This panel is the left side of a worn brace's rigid back; it slides on a centre plate to set the width, and two are needed a year. Places are (mm round the back from its middle line, height): the flank turns 11° forward, 136 mm behind the body's axis at height 530 and 162 at 810, and from 86 mm it curves round to 70° at radii of 74 to 130 mm. M5 screws with 11.5 mm collars, clamping with 500 N, stand at 32 and 75 mm, heights 455, 589 and 740, and the wing must move 12 mm in and 8 mm out; strap tabs 1.6 mm thick, on 5 mm rivets of 7.2 mm grip with 1.2 mm washers, pull 200 N at (131, 652), (126, 563) and (131, 460). It also carries an upright Mega 2560 board centred at (44, 647), a cell holder at (46, 483) with screws 24 mm apart, liner strips of 20 x 50 mm at (186, 480) and (196, 660), and a cable tie at (216, 689).

Two a year on a doubly curved surface rules out a mould, so the wing is sintered in PA12, 3 mm thick, and painted.

Three slots, 5.6 mm wide and 68.3 mm long, take two screws each and give 20 mm of travel, with their ends as stops. Each lies in a recess 12 mm wide and 1 mm deep that guides the collars. The floor left is 2 mm thick and sees 500 N / 42 mm² = 12 MPa.

The rivets need flat faces on a curved panel. Round seats bring the wall to 4.4 mm there, which fills the grip of 7.2 mm with tab and washer. The nylon bears 200 / (5 x 4.4) = 9 MPa.

Posts hold the controller 5 mm off the surface, clear of its solder joints, and posts and feet carry the cell holder. Flat lands inside take the liner strips. A slot of 3.5 x 1.6 mm near the front rim passes the tie. Two fields of 21 holes, 7 mm wide, let air through only beyond the centre plate: at the drawn width it closes at least the 12 in each that stand up to 61 mm from the middle line. The rim is rounded to R1.2.

CAD program (FreeCAD, mm):

```python
"""Left back wing. With posts for the controller and for the cell holder.

It is built in its place on the wearer, and then moved and turned to lie corner to corner in the printer. The result's origin is the point
100 mm behind the body's axis, 100 mm to its left and at height 590; about it the panel is turned 40 degrees round the upright and then tipped by 45.
"""

import math
import FreeCAD as App
import Part
from FreeCAD import Vector

WALL = 3
RIM_R = 1.2
SLIDE_GAP = 0.1
FLANK_ANGLE = 11
SIDE_ANGLE = 70
TRAVEL_IN, TRAVEL_OUT = 12, 8
ROW_STEP = 40
BACK_ROWS = [(370, 166, 94), (410, 155, 93), (450, 147, 95), (490, 140, 83), (530, 135, 75), (570, 136, 73), (610, 138, 77),
             (650, 142, 85), (690, 147, 100), (730, 152, 115), (770, 158, 126), (810, 162, 131), (850, 163, 132)]
BACK_CORNER = 86
WING_EDGE = 15
WING_VIEW = 40  # a wing's rim is trimmed along this direction, and then rounded
BACK_WING_OUTLINE = [(WING_EDGE, 800, 24), (120, 758, 200), (222, 701, 20), (199, 540, 300), (217, 406, 52), (125, 384, 130), (50, 411, 120), (WING_EDGE, 413, 16)]
BACK_SLOT_ROWS, BACK_SCREWS = (455, 589, 740), (32, 75)
SLEEVE_THREAD = 5
SLOT_WIDTH, SLOT_END_PLAY = 5.6, 0.3
RECESS_WIDTH, RECESS_DEPTH, RECESS_TAIL = 12, 1, 11
SIGHT_HOLE_D = 5
VENT_D, VENT_COLUMN, VENT_ROW = 7, 15, 11.5
BACK_VENT_FIELDS = [(61, 662), (61, 521)]
BACK_VENT_PATTERN = [(i, j) for i in range(-2, 4) for j in range(-4, 5) if (i + j) % 2 == 0 and abs(i) + abs(j) <= 4]
RIVET_HOLE = 5.2
TAB_SEAT_D, TAB_SEAT_RISE, RIVET_SEAT_D, RIVET_SEAT_T = 15, 0.7, 17, 4.4
STRAPS = {"upper": (131, 652), "middle": (126, 563), "lower": (131, 460)}
LINER_T = 5
DART, LINER_BRIDGE = 5, 22
LINER_ORIGIN, LINER_LEAN, LINER_FOLDS, LINER_WAIST = Vector(22, -149.5, 515), 7.5, (8, 11.5), 95
HOOK_LENGTH, HOOK_WIDTH, HOOK_T, LAND_MARGIN = 50, 20, 2, 1
HOOKS = [(186, 480), (196, 660)]
PAD_CORNER = 1.5
SADDLE_TUNNEL = (3.5, 1.6)
CONTROLLER_PLACE = (44, 647)
HOLDER_PLACE = (46, 483)
CONTROLLER_SIZE = (101.6, 53.3)
CONTROLLER_HOLES = [(14, 2.5), (15.2, 50.8), (90.2, 50.8), (96.5, 2.5)]
POST_D, POST_HEIGHT, POST_HOLE_D, POST_HOLE_DEPTH = 6, 5, 1.7, 5.8
HOLDER_LIFT, HOLDER_SCREW_X, HOLDER_FEET = 4.5, 12, [(x, y) for x in (-19, 31) for y in (-15, 15)]
LEAD_TIE_PLACE, LEAD_TIE_SPAN = (216, 689), 10.5  # s and z, and from the tie's slot to the rim


def ray(degrees):
    """Cosine and sine of an angle."""
    return math.cos(math.radians(degrees)), math.sin(math.radians(degrees))


def shift(x=0, y=0, z=0):
    return App.Placement(Vector(x, y, z), App.Rotation())


def plane(origin, x_dir, z_dir):
    """The placement with these axes; z_dir has length 1."""
    y_dir = z_dir.cross(x_dir).normalize()
    return App.Placement(origin, App.Rotation(y_dir.cross(z_dir), y_dir, z_dir, "ZXY"))


def sizes_at(rows, z):
    """A shell's flank distance and corner radius at any height, on a smooth curve along its rows."""
    k = min(max(int((z - rows[0][0]) // ROW_STEP), 0), len(rows) - 2)
    t = (z - rows[k][0]) / ROW_STEP
    padded = [[2 * a - b for a, b in zip(rows[0], rows[1])], *rows, [2 * a - b for a, b in zip(rows[-1], rows[-2])]]
    weights = ((1 - t) ** 3, 3 * t**3 - 6 * t**2 + 4, -3 * t**3 + 3 * t**2 + 3 * t + 1, t**3)
    return [sum(w * row[i] for w, row in zip(weights, padded[k:])) / 6 for i in (1, 2)]


def corner_end(z):
    return BACK_CORNER + sizes_at(BACK_ROWS, z)[1] * math.radians(SIDE_ANGLE - FLANK_ANGLE)


def spot(s, z, lift=0.0):
    """The point (s, z) on the outside of the shell, or lifted off it."""
    reach, radius = sizes_at(BACK_ROWS, z)
    heading = min(max(FLANK_ANGLE + math.degrees((s - BACK_CORNER) / radius), FLANK_ANGLE), SIDE_ANGLE)
    flank, side = min(s, BACK_CORNER), max(s - corner_end(z), 0)
    (c0, s0), (c1, s1) = ray(FLANK_ANGLE), ray(heading)
    x = reach - flank * s0 - radius * (c0 - c1) - side * s1 + lift * c1
    y = flank * c0 + radius * (s1 - s0) + side * c1 + lift * s1
    return Vector(x, -y, z)


def seat(s, z, lift=0.0, turn=0.0):
    """The plane that touches the shell at (s, z): x runs away from the middle line, turned upward by turn, and z points out."""
    along, up = spot(s * 1.001 + 1e-3, z) - spot(s, z), spot(s, z + 0.1) - spot(s, z - 0.1)
    along.normalize()
    up = (up - along * up.dot(along)).normalize()
    out = up.cross(along)
    cos, sin = ray(turn)
    return plane(spot(s, z) + out * lift, along * cos + up * sin, out)


def wall_section(z, end):
    """A level cut through the wing, as far as s = end."""
    bend = corner_end(z)
    places = (1, BACK_CORNER, (BACK_CORNER + bend) / 2, bend, end)
    outer = [spot(s, z) for s in places]
    inner = [spot(s, z, -WALL) for s in reversed(places)]
    curves = []
    for (a, b, c, d, e), opposite in ((outer, inner), (inner, outer)):
        curves += [Part.LineSegment(a, b), Part.Arc(b, c, d), Part.LineSegment(d, e), Part.LineSegment(e, opposite[0])]
    return Part.Wire([curve.toShape() for curve in curves])


def wall_sections(outline, end):
    low, high = min(z for _, z, _ in outline) - 5, max(z for _, z, _ in outline) + 5
    count = round((high - low) / 16)
    return [wall_section(low + (high - low) * k / count, end) for k in range(count + 1)]


def rounded_outline(outline):
    """The edges of a flat polygon with a radius at each corner."""
    corners = [Vector(s, z, 0) for s, z, _ in outline]
    arcs = []
    for k, (_, _, r) in enumerate(outline):
        corner = corners[k]
        back = (corners[k - 1] - corner).normalize()
        onward = (corners[(k + 1) % len(corners)] - corner).normalize()
        half = back.getAngle(onward) / 2
        inward = (back + onward).normalize()
        reach = r / math.tan(half)
        arcs.append((corner + back * reach, corner + inward * (r / math.sin(half) - r), corner + onward * reach))
    edges = []
    for k, arc in enumerate(arcs):
        edges.append(Part.LineSegment(arcs[k - 1][2], arc[0]).toShape())
        edges.append(Part.Arc(*arc).toShape())
    return edges


def rim(outline, view):
    """A panel's outline as seen from the direction view (degrees from its middle line), on a plane through the body's axis."""
    cos, sin = ray(view)
    way = Vector(cos, -sin, 0)
    seen = []
    for edge in rounded_outline(outline):
        count = max(4, round(edge.Length / 12))
        points = [spot(p.x, p.y) for p in edge.discretize(Number=count + 1)]
        curve = Part.BSplineCurve()
        curve.interpolate([p - way * p.dot(way) for p in points])
        seen.append(curve.toShape())
    return Part.Face(Part.Wire(seen)), way * 250


def trimmed_wall(outline, view, edge_r):
    """A wall cut to its outline, with both edges of the rim rounded."""
    wall = Part.makeLoft(wall_sections(outline, max(s for s, _, _ in outline) + 15), True, False, False, 8)
    face, way = rim(outline, view)
    wall = wall.common(face.extrude(way))
    cut_edges = [edge for f in wall.Faces if isinstance(f.Surface, Part.SurfaceOfExtrusion) for edge in f.Edges]
    wall_edges = [edge for f in wall.Faces if isinstance(f.Surface, Part.BSplineSurface) for edge in f.Edges]
    return wall.makeFillet(edge_r, [edge for edge in wall_edges if any(edge.isSame(cut) for cut in cut_edges)])


def vents(fields, pattern):
    return [(s + i * VENT_COLUMN, z + j * VENT_ROW) for s, z in fields for i, j in pattern]


def cylinder(place, diameter, low, height):
    """A cylinder along the z axis of its place, from low upward."""
    return Part.makeCylinder(diameter / 2, height, Vector(0, 0, low)).transformed(place.toMatrix())


def slot(place, span, width, low, height):
    """A slot's body, with span between the centres of its round ends."""
    x, y = span / 2, width / 2
    curves = [
        Part.LineSegment(Vector(-x, -y, low), Vector(x, -y, low)),
        Part.Arc(Vector(x, -y, low), Vector(x + y, 0, low), Vector(x, y, low)),
        Part.LineSegment(Vector(x, y, low), Vector(-x, y, low)),
        Part.Arc(Vector(-x, y, low), Vector(-x - y, 0, low), Vector(-x, -y, low)),
    ]
    face = Part.Face(Part.Wire([curve.toShape() for curve in curves]))
    return face.extrude(Vector(0, 0, height)).transformed(place.toMatrix())


def liner_flanks():
    """The middle planes of the liner's three bands, from the lowest up; z points out from the wearer."""
    (cos, sin), (level, rise) = ray(SIDE_ANGLE), ray(LINER_LEAN)
    out = Vector(cos * level, -sin * level, rise)
    places = [plane(LINER_ORIGIN, Vector(0, 0, 1).cross(out), out)]
    for height, fold in zip((0, LINER_WAIST), LINER_FOLDS):
        radius = DART / math.radians(fold)
        dart = App.Placement(Vector(0, 0, 0), App.Rotation(Vector(1, 0, 0), fold), Vector(0, 0, radius))
        places.append(places[-1] * shift(0, height) * dart)
    return [place * shift(LINER_BRIDGE, 0, LINER_T / 2) for place in places]


def on_liner(s, z):
    """The place on the liner's flank that lies under the point (s, z) of its panel, with z toward the wearer; and how far it is from there to the middle of the wall."""
    flanks = liner_flanks()
    flank = flanks[sum(above.Base.z < z for above in flanks[1:])]
    root = seat(s, z, -WALL / 2)
    out = flank.Rotation.multVec(Vector(0, 0, 1))
    reach = (root.Base - flank.Base).dot(out)
    return plane(root.Base - out * reach, root.Rotation.multVec(Vector(1, 0, 0)), out * -1), reach


def hook_seats():
    """Where the hook strips are stuck, and how far each seat is from the middle of the wall."""
    return [(place * shift(0, 0, -HOOK_T), reach - HOOK_T) for place, reach in (on_liner(s, z) for s, z in HOOKS)]


def lands(size, seats):
    """Flat-topped rises for pads of this size, rooted in the wall under them."""
    width, length = size[0] + 2 * LAND_MARGIN, size[1] + 2 * LAND_MARGIN
    rises = []
    for place, depth in seats:
        rise = Part.makeBox(width, length, depth, Vector(-width / 2, -length / 2, -depth))
        rise = rise.makeFillet(PAD_CORNER + LAND_MARGIN, [e for e in rise.Edges if e.BoundBox.ZLength > depth / 2])
        rises.append(rise.transformed(place.toMatrix()))
    return rises


def with_anchors(panel, planes):
    """A flat seat under each tab, a second for the rivet's washer, and the rivet hole."""
    panel = panel.fuse([cylinder(place, TAB_SEAT_D, -RIVET_SEAT_T / 2, RIVET_SEAT_T / 2) for place in planes]).removeSplitter()
    panel = panel.fuse([cylinder(place, RIVET_SEAT_D, -RIVET_SEAT_T, RIVET_SEAT_T / 2) for place in planes]).removeSplitter()
    return panel.cut([cylinder(place, RIVET_HOLE, -2 * WALL, 4 * WALL) for place in planes])


def wing(outline, rows, screws, holes):
    """A left wing, in its place on the wearer."""
    first, last = screws[0] - TRAVEL_OUT, screws[-1] + TRAVEL_IN
    panel = trimmed_wall(outline, WING_VIEW, RIM_R)
    panel = panel.fuse(lands((HOOK_WIDTH, HOOK_LENGTH), hook_seats())).removeSplitter()
    for z in rows:
        panel = panel.cut(slot(seat(first, z) * shift((last - first) / 2), last - first, RECESS_WIDTH, -RECESS_DEPTH, WALL))
        panel = panel.cut(slot(seat(last + RECESS_TAIL / 2, z), RECESS_TAIL, RECESS_WIDTH - 0.5, -RECESS_DEPTH - SLIDE_GAP, WALL))
        span = last - first + SLEEVE_THREAD + SLOT_END_PLAY - SLOT_WIDTH
        panel = panel.cut(slot(seat((first + last) / 2, z), span, SLOT_WIDTH, -2 * WALL, 4 * WALL))
    panel = panel.cut([cylinder(seat(last + RECESS_TAIL, z), SIGHT_HOLE_D, -2 * WALL, 4 * WALL) for z in rows])
    panel = panel.cut([cylinder(seat(s, z), VENT_D, -2 * WALL, 4 * WALL) for s, z in holes])
    return with_anchors(panel, [seat(s, z, TAB_SEAT_RISE) for s, z in STRAPS.values()])


def back_wing():
    """With a slot for the tie of the arm's leads."""
    length, width = SADDLE_TUNNEL
    panel = wing(BACK_WING_OUTLINE, BACK_SLOT_ROWS, BACK_SCREWS, vents(BACK_VENT_FIELDS, BACK_VENT_PATTERN))
    tie = Part.makeBox(width, length, 4 * WALL, Vector(-width / 2, -length / 2, -2 * WALL))
    return panel.cut(tie.transformed((LEAD_TIE_AT * shift((LEAD_TIE_SPAN + width) / 2)).toMatrix()))


BACK_WING_HOME = App.Placement(Vector(100, -100, 590), App.Rotation(Vector(0, 0, 1), -WING_VIEW) * App.Rotation(Vector(0, 1, 0), 45))
CONTROLLER_AT = seat(*CONTROLLER_PLACE, POST_HEIGHT, 90) * shift(-CONTROLLER_SIZE[0] / 2, -CONTROLLER_SIZE[1] / 2)
HOLDER_AT = seat(*HOLDER_PLACE, HOLDER_LIFT)
HOLDER_POSTS = [HOLDER_AT * shift(x) for x in (HOLDER_SCREW_X, -HOLDER_SCREW_X)]
LEAD_TIE_AT = seat(*LEAD_TIE_PLACE, turn=180)

posts = [CONTROLLER_AT * shift(x, y) for x, y in CONTROLLER_HOLES] + HOLDER_POSTS
feet = [HOLDER_AT * shift(x, y) for x, y in HOLDER_FEET]
post_length = POST_HEIGHT + WALL / 3
panel = back_wing()
panel = panel.fuse([cylinder(place, POST_D, -post_length, post_length) for place in posts + feet]).removeSplitter()
panel = panel.cut([cylinder(place, POST_HOLE_D, -POST_HOLE_DEPTH, POST_HOLE_DEPTH) for place in posts])

result = panel.transformed(BACK_WING_HOME.inverse().toMatrix())
Part.show(result)
```
